A small camera looks at a gripper's fingers from a hand-set bracket. You have the fixed end of it, bolted to the tool flange. 300 a year, outdoors.

Datum: the gripper's axis for x, the cover surface under the foot for z, y to the sides. The flange has a flat at x = 24.8, 10.5 mm high, with two M2.5 threads at y = ±3.7, z = 6.3. A 2 mm camera lead comes out of the flat at y = 0, z = 2.8, and has to get out at the side without being pinched.

The stalk turns about a y axis at x = 50.5, z = 16. Its end is a round tongue, 10.6 mm across and 5.5 mm thick, with a hole for M3. It should swing through about 90° and stay where it is put. Stalk and camera weigh less than 50 g, centred 65 mm from that pivot, at up to 2 g.

The foot is a block with a fork, a nut trap and a curved lead channel. Sintered PA12 gives all of that without a tool, and it is light.

The block is 15 mm wide and lies against the flat. Two M2.5 screws go in from the outer end through deep counterbores, which leave 6 mm of nylon under their heads.

The fork is 13 mm wide and 11 mm across, with a 5.8 mm slot for the 5.5 mm tongue. Sintered parts vary by 0.2 mm or so, and with a 5.5 mm slot many pairs wouldn't go together. Drawing the two cheeks in by 0.15 mm each takes up to 200 N more from the screw, which M3 can spare. An M3 screw clamps it, with its nut held in a hexagonal pocket so one key is enough. The camera's moment is 0.05 x 9.81 x 2 x 0.065 = 0.064 N m. With friction of 0.2 on two faces at about 4 mm radius, 40 N of clamp force holds it, which is little for M3.

The lead drops into a 3.2 mm wide channel in the underside and curves out at one side, so the foot covers it without pressing on it.

The model, in CadQuery:

```python
"""Camera foot. Here z = 0 lies 4 mm below the cover surface, so each height is 4 more than in the brief."""

import math
import cadquery as cq

TIP_CAP_H = 4
FLANGE_H = 10.5
FLANGE_FLAT = 24.8
FLANGE_TOP = TIP_CAP_H + FLANGE_H
CAMERA_LEAD_D = 2
CAMERA_LEAD_Z = 6.8
LOW_KNUCKLE = (50.5, 20)
KNUCKLE_D = 11
KNUCKLE_W = 13
KNUCKLE_SINK = 1
TONGUE_W = 5.5
TONGUE_PLAY = 0.3  # lets sintered parts go together; the clamp screw takes it up
FOOT_END = 49
FOOT_SCREW = (3.7, 10.3)
FOOT_W, FOOT_COUNTERBORE, FOOT_DIMPLES = 15, 5.3, [(28.5, 7), (41, 8.2)]
CLEAR = {2: 2.4, 2.5: 2.9, 3: 3.4, 4: 4.5}


def polar(r, angle):
    return r * math.cos(math.radians(angle)), r * math.sin(math.radians(angle))


def block(x0, x1, y0, y1, z0, z1):
    return cq.Workplane("XY", origin=(x0, y0, z0)).box(x1 - x0, y1 - y0, z1 - z0, centered=False)


def knuckle_fork(at):
    """Slot for the stalk's tongue, drawn before it is clamped; the clamp screw's hole and counterbore, and a trap for its nut."""
    x, z = at
    slot = TONGUE_W + TONGUE_PLAY
    middle = cq.Workplane("XZ", origin=(x, 0, z))
    head_side = cq.Workplane("XZ", origin=(x, KNUCKLE_W / 2, z))
    nut_side = cq.Workplane("XZ", origin=(x, -KNUCKLE_W / 2, z))
    return (
        middle.circle((KNUCKLE_D + 1) / 2).extrude(slot / 2, both=True)
        .union(head_side.circle(CLEAR[3] / 2).extrude(KNUCKLE_W))
        .union(head_side.circle(6.2 / 2).extrude(KNUCKLE_SINK))
        .union(nut_side.polygon(6, 2 * 3.3).extrude(-2.5))
    )


x, z = LOW_KNUCKLE
part = block(FLANGE_FLAT, FOOT_END, -FOOT_W / 2, FOOT_W / 2, TIP_CAP_H + 0.1, FLANGE_TOP - 0.8)
neck = (
    cq.Workplane("XZ")
    .polyline([(x - 7.5, FLANGE_TOP - 1), (FOOT_END, FLANGE_TOP - 1), (x + 2, z - 3), (x - 5.3, z + 1)])
    .close()
    .extrude(KNUCKLE_W / 2, both=True)
)
knuckle = cq.Workplane("XZ").center(x, z).circle(KNUCKLE_D / 2).extrude(KNUCKLE_W / 2, both=True)
part = part.union(neck).union(knuckle).cut(knuckle_fork(LOW_KNUCKLE))

screws = [(s * FOOT_SCREW[0], FOOT_SCREW[1]) for s in (-1, 1)]
part = part.cut(
    cq.Workplane("YZ", origin=(FLANGE_FLAT, 0, 0)).pushPoints(screws).circle(CLEAR[2.5] / 2).extrude(6)
)
part = part.cut(
    cq.Workplane("YZ", origin=(FLANGE_FLAT + 6, 0, 0))
    .pushPoints(screws)
    .circle(FOOT_COUNTERBORE / 2)
    .extrude(FOOT_END - FLANGE_FLAT)
)
for s in (-1, 1):
    part = part.cut(
        cq.Workplane("XZ", origin=(0, s * FOOT_W / 2, 0))
        .pushPoints(FOOT_DIMPLES)
        .circle(1.2 / 2)
        .extrude(s * 0.8)
    )

# way out for the camera's lead
run, drop = FOOT_END - 7 - (FLANGE_FLAT - 1), 9
bend = (run**2 + drop**2) / (2 * drop)
end = math.degrees(math.atan2(bend - drop, run))
mid = (90 + end) / 2
outer = bend + (CAMERA_LEAD_D + 1.2) / 2
inner = bend - (CAMERA_LEAD_D + 1.2) / 2
lead = (
    cq.Workplane("XY", origin=(FLANGE_FLAT - 1, -bend, TIP_CAP_H))
    .moveTo(*polar(outer, 90))
    .threePointArc(polar(outer, mid), polar(outer, end))
    .lineTo(*polar(inner, end))
    .threePointArc(polar(inner, mid), polar(inner, 90))
    .close()
    .extrude(2.9)
)
part = part.cut(lead)
part = part.cut(block(FLANGE_FLAT, FLANGE_FLAT + 5, -1.5, 1.5, TIP_CAP_H, CAMERA_LEAD_Z + 1.3))

result = part
```
